A robot's welded steel pedestal stands on two of these, side by side, and is anchored to a concrete floor through them.

Datum: the middle of the part, with y along it.
- Above it lies the pedestal's bottom plate, 590 mm square, whose edges cross at y = ±295.
- M16 studs are bonded into the floor at y = ±335. They are drilled on site, so they may stand up to 1.5 mm off. Each takes a 30 mm washer and a nut, tightened from above.
- The two parts' centre lines are 380 mm apart.
- A tipping moment of 1,700 Nm in any direction pulls up to 2.6 kN on one stud.
- The floor gets wet. Overall length may be 850 mm.
- 800 a year.

The studs lie 40 mm outside the bottom plate, where a spanner reaches them from above. A flat bar that passes under the plate and stands out at both ends does this without any bracket.

I cut it by laser from 20 mm S235, 100 x 730 mm, and have it powder coated once it is welded to the pedestal. At the plate's edge a stud's pull bends it with 2,600 x 40 = 104,000 Nmm. The section there has 100 x 20² / 6 = 6,667 mm3, so the stress is 16 N/mm2 and the foot hardly lifts.

The holes are 20 mm, which gives an M16 stud 2 mm of play all round for drilling errors. The washer ends 15 mm short of the bar's end. The corners are rounded to 15 mm.

CAD program (build123d, mm):

```python
"""Riser foot."""

from build123d import *

class Sizes:
    """A named group of sizes."""

    def __init__(self, **sizes):
        self.__dict__.update(sizes)


EDGE = 0.5
RISER_PLATE = 20
FOOT_BAR = (100, 730)
ANCHOR_Y = 335


def grid(dx, dy, nx=2, ny=2, centre=(0, 0)):
    return [(centre[0] + dx * (i - (nx - 1) / 2), centre[1] + dy * (j - (ny - 1) / 2)) for i in range(nx) for j in range(ny)]


def above(z):
    return Plane.XY.offset(z)


def broken(corners, edge=EDGE):
    """A half section, (diameter, z) counter-clockwise, as (radius, z) with a chamfer on each square outside corner."""
    points, out = [Vector(d / 2, z) for d, z in corners], []
    for before, at, after in zip(points[-1:] + points, points, points[1:] + points[:1]):
        a, b = at - before, after - at
        if at.X > 0 and a.cross(b).Z > 0 and abs(a.dot(b)) < 1e-6:
            size = min(edge, 0.4 * a.length, 0.4 * b.length)
            out += [at - a.normalized() * size, at + b.normalized() * size]
        else:
            out.append(at)
    return [(p.X, p.Y) for p in out]


def section(corners, edge=EDGE):
    with BuildSketch(Plane.XZ) as half:
        Polygon(*(broken(corners, edge) if edge else [(d / 2, z) for d, z in corners]), align=None)
    return half.sketch


def drilled(plane, spots, d, depth, through=True, sink=None, flat=False, reamed=False):
    """Like holes that enter from a plane; sink is a counterbore's (diameter, depth)."""
    return Sizes(plane=plane, spots=spots, d=d, depth=depth, through=through, sink=sink, flat=flat, reamed=reamed, pitch=None)


def drill(*sets):
    """Cuts sets of holes in the part that is being built."""
    cutters = []
    for holes in sets:
        steps = [holes.sink, (holes.d, holes.depth + EDGE * holes.through), holes.pitch and not holes.through and (holes.core, holes.core_depth)]
        corners = [(0, 0)]
        for d, depth in filter(None, steps):
            corners += [(d, corners[-1][1]), (d, -depth)]
        with BuildPart(mode=Mode.PRIVATE) as hole:
            revolve(section([(0, corners[-1][1]), *corners[::-1]], 0), Axis.Z)
        cutters += [holes.plane.location * Pos(x, y) * hole.part for x, y in holes.spots]
    add(cutters, mode=Mode.SUBTRACT)


with BuildPart() as foot:
    with BuildSketch():
        RectangleRounded(*FOOT_BAR, 15)
    extrude(amount=RISER_PLATE)
    drill(drilled(above(RISER_PLATE), grid(0, 2 * ANCHOR_Y, 1, 2), 20, RISER_PLATE))

result = foot.part
```
